A swinging castor beam on a small wheeled robot needs a pivot housing at its middle. The beam is a 35 mm square steel tube with 2 mm walls, and can be cut to suit. The housing crosses it level and at right angles, centred, and takes a flanged plain bush at each end: 14 mm seat diameter, 11 mm seat length, flange Ø20 × 1 mm, for a 12 mm shoulder screw. The screw is held in two lugs whose inner faces lie 26.8 mm to each side of the beam's centre. The load is 1,200 N across the axis, with slow swings of under 2°, and 100 are needed a year.

The lugs leave 53.6 mm. Two bush flanges take 2 mm and I want 0.3 mm of play at each end, so the boss is 51 mm long. It then stands 8 mm out of the beam on both sides, which gives room for a weld all round.

A diameter of 22 mm backs the Ø20 mm bush flange out to its rim and leaves a 4 mm wall round the 14 mm bore. The chamfers at the bore's mouths leave 9.5 mm of each bush's seat backed, so the bushes see only 1,200 / (2 × 9.5 × 12) = 5.3 MPa.

S235 round bar welds readily to the tube. It is sawn to 53 mm, which leaves 1 mm to face off each end. Welding would pull a finished bore out of round and out of line. The bore is therefore drilled and reamed in one pass, right through, once the boss is in the beam, and both bushes share one axis. A facing cutter piloted in the bore then brings each end to 25.5 mm from the beam's centre, because a sawn face is too rough and skew to seat a bush flange with 0.3 mm of play.

Both mouths of the bore have a 1.5 mm × 45° chamfer, cut after facing so that it keeps its size. At a sharp mouth, the radius under a bush's flange would hold it off the face and use up the 0.3 mm of play. The flange still seats on the face from Ø17 mm out to its rim.

CAD program (build123d, mm):

```python
"""Rocker boss, as finished in the beam. Its axis, level in use, is z here, and the origin is at the beam's centre."""

from collections import namedtuple
from math import dist
from build123d import *

ROCKER_BOSS = (22, 51)
ROCKER_BUSH = (14, 12, 20, 1)
MOUTH_CHAMFER = 1.5  # clears the radius under the bush's flange
PITCH = {2: 0.4, 2.5: 0.45, 3: 0.5, 4: 0.7, 5: 0.8, 6: 1, 8: 1.25, 10: 1.5, 12: 1, 16: 2, 22: 1.5}  # M12 and M22 are fine threads
DOWN, UP = (0, 0, -1), (0, 0, 1)
CUT = Mode.SUBTRACT
Hole = namedtuple("Hole", "kind d depth places along sink", defaults=(DOWN, 0))


def chamfered(points):
    """Corners (u, v), with each (u, v, c) replaced by the two ends of its chamfer."""
    out = []
    for before, point, after in zip(points[-1:] + points, points, points[1:] + points[:1]):
        if len(point) == 2:
            out.append(point)
        else:
            out += [tuple(p + (q - p) * point[2] / dist(point[:2], other[:2]) for p, q in zip(point[:2], other)) for other in (before, after)]
    return out


def outline(points, plane=Plane.XY):
    """A sketch through corners (u, v); a third number rounds the corner."""
    if sum(a[0] * b[1] - a[1] * b[0] for a, b in zip(points, points[1:] + points[:1])) < 0:
        points = points[::-1]
    with BuildSketch(plane) as sketch:
        Polygon(*[p[:2] for p in points], align=None)
        for u, v, radius in (p for p in points if len(p) == 3):
            fillet(sketch.vertices().sort_by_distance((u, v, 0))[0], radius)
    return sketch.sketch


def oblong(u0, u1, v0, v1, radius=0):
    return [(u, v, radius)[: 3 if radius else 2] for u, v in ((u0, v0), (u1, v0), (u1, v1), (u0, v1))]


def turned(profile, mode=Mode.ADD):
    """A half section (r, z) revolved about z; a third number chamfers the corner."""
    revolve(outline(chamfered(profile), Plane.XZ), Axis.Z, mode=mode)


def rods(d, length, places, along=UP, mode=Mode.ADD):
    with Locations(*[Plane(p, z_dir=along).location for p in places]):
        Cylinder(d / 2, length, align=(Align.CENTER, Align.CENTER, Align.MIN), mode=mode)


def drilled(holes):
    for hole in holes:
        rods(hole.d, hole.depth, hole.places, hole.along, CUT)
        if hole.kind == "blind tap":
            rods(hole.d - PITCH[hole.d], hole.depth + 2 * PITCH[hole.d], hole.places, hole.along, CUT)
        with Locations(*[Plane(p, z_dir=hole.along).location for p in hole.places]):
            if hole.sink:
                Cone(hole.sink / 2, 0, hole.sink / 2, align=(Align.CENTER, Align.CENTER, Align.MIN), mode=CUT)
            if hole.kind == "ream":
                Cylinder(hole.d / 2 - 0.1, hole.depth + 0.5, align=(Align.CENTER, Align.CENTER, Align.MIN), mode=CUT)
                with Locations((0, 0, hole.depth + 0.5)):
                    Cone(hole.d / 2 - 0.1, 0, 0.3 * (hole.d - 0.2), align=(Align.CENTER, Align.CENTER, Align.MIN), mode=CUT)


ROCKER_BOSS_HOLES = [Hole("ream", ROCKER_BUSH[0], ROCKER_BOSS[1], [(0, 0, ROCKER_BOSS[1] / 2)])]
profile = oblong(0, ROCKER_BOSS[0] / 2, -ROCKER_BOSS[1] / 2, ROCKER_BOSS[1] / 2)
holes = ROCKER_BOSS_HOLES

with BuildPart() as piece:
    turned(profile)
    drilled(holes)
    chamfer(piece.edges().filter_by(GeomType.CIRCLE).group_by(SortBy.RADIUS)[0], MOUTH_CHAMFER)  # both mouths of the bore

result = piece.part
```
